- Guides one vertical column of a pallet shuttle's lift plate and passes its side load into the frame.
- Column: Ø19.7, axis 15 mm from the side wall's inner face, stroke 40 plus 2 of overrun. It runs dry.
- Side wall: flat steel 12 thick, which can be drilled and tapped. The plate comes to rest on the wall's top edge, so nothing may stand above it.
- A moving beam passes 32 mm from the wall's face; the part and everything on it must stay inside that.
- A cross wall stands 37 mm from the column's axis, along the side wall.
- Side load: 0.8 kN on the column in a quick stop, 40 mm above the wall's top edge.
- 1,200 a year, in a dusty hall.

The passing beam sets the depth: 30 mm of bright C45 flat bar leaves 2 mm and puts the bore in the middle of the section. Sawn to 69.5 long and 60 wide, the bar needs no milled outside faces. At 70 the block would end level with the wall's top edge, and a saw cut 0.3 too long would stand 0.3 above it, under the plate; at 69.5 the same cut stays 0.2 below. All cross holes are measured from the foot, so the saw cut at the top doesn't shift them against the wall's.

The bore is Ø23 right through, for two PTFE-lined bushes 20 x 23 x 25, one 1 mm in from the foot and one 0.5 in from the top. Their centres are 43 apart, so 0.8 kN at 40 above the wall's top edge puts 0.8 x 96.5 / 43 = 1.8 kN on the upper bush, or 3.6 MPa.

Two M8 screws cross the block 35 above the foot, midway between the bushes, 20 either side of the bore's axis. Their heads sink into counterbores 10 deep, because nothing may stand out toward the beam. Two 6 mm dowels, 12 above the foot, fix the position, so a replaced block returns to the same line.

The part in CadQuery (millimetres):

```python
"""Column block. The origin is on the column's axis at the block's foot; the side wall's inner face is at y = 15, its top edge at z = 70."""

import cadquery as cq

CLEAR = {3: 3.4, 4: 4.5, 5: 5.5, 6: 6.6, 8: 9, 10: 11, 12: 13.5}
FIT = 0.03  # added to the dowel holes, so that the block slides onto its dowels
WALL_Y = 394
BUSH_D = 23
COLUMN_Y = 379
COLUMN_BLOCK = (60, 30, 69.5)  # it ends 0.5 below the wall's top edge, which leaves room for the saw's error
COLUMN_BLOCK_SCREWS = 40
COLUMN_BLOCK_SINK = 10
COLUMN_SCREW_Z = 35  # over the block's foot, as the threads in the wall are
COLUMN_DOWEL_Z = 12  # over the block's foot; two dowels place each block


back, (width, depth, height) = WALL_Y - COLUMN_Y, COLUMN_BLOCK
xs = (-COLUMN_BLOCK_SCREWS / 2, COLUMN_BLOCK_SCREWS / 2)

block = (
    cq.Workplane("XY", origin=(0, back - depth / 2, 0))
    .box(width, depth, height, centered=(True, True, False))
    .faces(">Z")
    .workplane(origin=(0, 0, height))
    .hole(BUSH_D)
    .edges("%CIRCLE")
    .chamfer(0.5)
)
block = (
    block.copyWorkplane(cq.Workplane("XZ", origin=(0, back - depth, 0)))
    .pushPoints([(x, COLUMN_SCREW_Z) for x in xs])
    .cboreHole(CLEAR[8], 14, COLUMN_BLOCK_SINK)
    .pushPoints([(x, COLUMN_DOWEL_Z) for x in xs])
    .hole(6 + FIT)
)

result = block
```
